- A guard with a glass jar inside hangs from a lift post at its side. This part joins the guard to the lift's arm.
- Datum: the guard's axis and lower edge.
- The guard is 454 mm high. Its rims, 25 mm high at each end, are 338 mm across; the mesh between them is 335 mm.
- M6 screws come from inside the guard at heights of 9.5 and 444 mm, and reach 8 to 11 mm past the rims.
- The arm's flat end, 20 mm wide, has M6 threads at heights of 62 and 90 mm. The arm is cut to suit.
- Between rim and lift there are 35 mm.
- Load: 117 N hanging and 62 N pushed down at the far handle put 84 N on the upper screw.
- The guard's top may lean 2 mm, as fixtures stand 4 mm from the glass.
- Everything is lifted by hand, at 150 N at most, with 122 N already estimated.
- 40 a year.

Weight counts here, because a hand lifts it. The bar weighs about 0.75 kg in 6061-T6; in steel it would add 14 N to a lift that has 28 N to spare.

It is 38 mm wide and 16 mm thick at its middle. The 84 N act 354 mm above the upper arm screw, and bend the bar by 84 · 354³/(3 · 69 000 · 12 970) = 1.4 mm. At 10 mm thickness that would be 5.7 mm, more than the gap to the fixtures. Stress at the screw's counterbore is 84 · 354/(27 · 16²/6) = 26 MPa.

The inner face is milled to a 338 mm diameter, so it seats on both rims and cannot rock. M6 threads 12 mm deep take the rim screws, and their drill stops about 1 mm inside the outer face.

The arm's screws enter from the guard's side. Their heads lie in 8 mm counterbores, 2 mm below the surface, clear of the mesh.

CAD program (OpenSCAD, mm):

```openscad
// Guard spine. Joins both bands to the lift; x points to the jar, and the inner face is hollowed to the bands.
// x = 0 is the outer face, which meets the arm, and the guard's axis is at x = 185; z = 0 is the guard's lower edge.

$fn = 96;

GUARD_D = 338;
GUARD_LOW = 32;
GUARD_H = 454;
BAND_H = 25;
MESH_LAP = 8;
BAND_SCREW_H = 10;
HOOP_HS = [2, BAND_H - MESH_LAP];
SPINE_W = 38;
SPINE_T = 16;
SPINE_R = 1;
CARRIAGE_LOW = 80;
LIFT_ARM_SCREWS = [14, 42];

// M6 screws
PITCH = 1;
TAP_DRILL = 5;
CLEARANCE = 6.6;   // ISO 273 medium
COUNTERBORE = 11;  // DIN 974
DRILL_POINT = 140;
TAP_RUN_OUT = 2;

SPINE_HOLES = [(HOOP_HS[0] + HOOP_HS[1]) / 2, GUARD_H - BAND_SCREW_H];
eps = 0.01;

module along_x(x, z) {
    translate([x, 0, z]) rotate([0, 90, 0]) children();
}

module hole(d, z0, z1) {
    translate([0, 0, z0]) cylinder(d = d, h = z1 - z0);
}

// A blind hole that enters against z and ends in the drill's point.
module drilled(d, depth) {
    point = d / 2 / tan(DRILL_POINT / 2);
    rotate_extrude()
        polygon([[0, 0], [0, -depth - point], [d / 2, -depth], [d / 2, 0]]);
}

module tapped(d, depth) {
    hole(d, -depth, 0);
    drilled(TAP_DRILL, depth + TAP_RUN_OUT * PITCH);
}

module spine_profile() {
    difference() {
        hull() {
            for (y = [-1, 1] * (SPINE_W / 2 - SPINE_R))
                translate([SPINE_R, y]) circle(SPINE_R);
            translate([SPINE_R, -SPINE_W / 2])
                square([SPINE_T + 2 - SPINE_R, SPINE_W]);
        }
        translate([SPINE_T + GUARD_D / 2, 0]) circle(d = GUARD_D, $fn = 720);
    }
}

difference() {
    translate([0, 0, 1]) linear_extrude(GUARD_H - 1) spine_profile();

    for (z = SPINE_HOLES)
        along_x(SPINE_T + 1, z) tapped(6, 13);

    for (z = LIFT_ARM_SCREWS)
        along_x(0, CARRIAGE_LOW - GUARD_LOW + z) {
            hole(CLEARANCE, -eps, SPINE_T);
            hole(COUNTERBORE, SPINE_T / 2, SPINE_T + 1);
        }
}
```
